- Turns an 18-bit encoder's hub from a motor shaft whose axis may be slightly offset, passing on rotation but no thrust.
- Datum: the shaft's end face. Two 3 mm pins stand out 3.6 mm from it, 9 mm either side of the axis.
- The hub's shoulder faces it 4.5 mm away. A tongue 4 mm thick and 12 mm wide, its ends round on a 12 mm circle, stands 3.6 mm out of that shoulder, square to the line of the pins.
- Allow 0.7 mm of sideways travel each way.
- Torque is small: the drag of two small bearings and the inertia of the hub with its 50 mm glass disc. Up to 3000 rpm and 100 °C.
- No lash at any temperature. Grease is allowed.
- 20,000 a year.

One step of 18 bits is 0.0014°. A slack of only 0.01 mm at the pins' 9 mm radius is 0.064°, or 46 steps, so lash decides this part. An Oldham slider takes the offset, and in plastic it can grip both neighbours lightly.

It is glass-filled PBT, a disc 24 mm across. Moulding alone scatters by more than the grip, so the slot and the two notches are milled afterwards in one set-up, each flank within 0.01 mm. The slot is 3.96 mm wide for the 4 mm tongue, and the notches 2.96 mm for the 3 mm pins. At mid-tolerance that 0.04 mm of grip covers the plastic's growth up to 100 °C; with all four flanks of tongue and slot at their worst limits, none of it is left. Such a slot outgrows the steel tongue by up to 0.02 mm at 100 °C, and that is lash, which the brief forbids. So slots and tongues are gauged, sorted in steps of 0.01 mm and paired, which keeps every grip there between 0.03 and 0.05 mm; at 100 °C at least 0.01 mm of it is left.

The notches are set 0.7 mm deeper than the pins, which gives the travel along them. The slot gives it along the tongue, and is 14.5 mm long for the sake of its 0.8 mm corners: they leave the flanks straight to 6.45 mm from the middle, and the tongue's edges, 5.66 mm out, can slide 0.79 mm before they meet them. In a slot of 13.4 mm, which is the tongue's width and the travel alone, the flanks are straight only to 5.9 mm, and the edges run into the corners after 0.24 mm. A thickness of 3 mm leaves 1.5 mm of end float, so no thrust passes. A 0.5 mm chamfer guides the tongue in.

The model, in CadQuery:

```python
"""Encoder coupling. The Oldham slider: a slot for the hub's tongue and, square to it, two notches for the shaft's pins.

z = 0 is the face toward the shaft, 0.75 mm from the shaft's end face when the end float is shared evenly; the tongue enters at z = -3.
"""

import cadquery as cq

ENCODER_BEARING = (12, 18, 4)  # 6701, a pair back to back
TONGUE_T = 4
COUPLING_OD, COUPLING_T, COUPLING_TRAVEL, COUPLING_GRIP = 24, 3, 0.7, 0.04  # greased; with slot and tongue gauged and paired, it grips tongue and pins without lash up to 100 C, and has 1.5 of end float
COUPLING_SLOT = (ENCODER_BEARING[0] + 2 * COUPLING_TRAVEL + 1.1, TONGUE_T - COUPLING_GRIP, 0.8)  # length, width, corner; the 1.1 keeps the corners clear of the tongue's edges at full travel; slot and notches are sized after moulding
DRIVE_PIN = (3, 10)
DRIVE_PINS = [(0, -9), (0, 9)]
COUPLING_NOTCH = (DRIVE_PINS[1][1] - COUPLING_TRAVEL, DRIVE_PIN[0] - COUPLING_GRIP)  # centre of its root, width
stock = 0

(long, wide, corner), (root, notch) = COUPLING_SLOT, COUPLING_NOTCH
slot = (
    cq.Workplane("XY")
    .rect(long - 2 * stock, wide - 2 * stock)
    .extrude(-COUPLING_T)
    .edges("|Z")
    .fillet(corner - stock)
)
notches = (
    cq.Workplane("XY")
    .pushPoints([(0, root + notch), (0, -root - notch)])
    .slot2D(3 * notch - 2 * stock, notch - 2 * stock, 90)
    .extrude(-COUPLING_T)
)
coupling = (
    cq.Workplane("XY")
    .circle(COUPLING_OD / 2)
    .extrude(-COUPLING_T)
    .cut(slot)
    .faces("<Z")
    .edges(cq.selectors.BoxSelector((-long, -wide, -COUPLING_T - 1), (long, wide, -COUPLING_T + 1), boundingbox=True))
    .chamfer(0.5 + stock)
    .cut(notches)
)

result = coupling
```
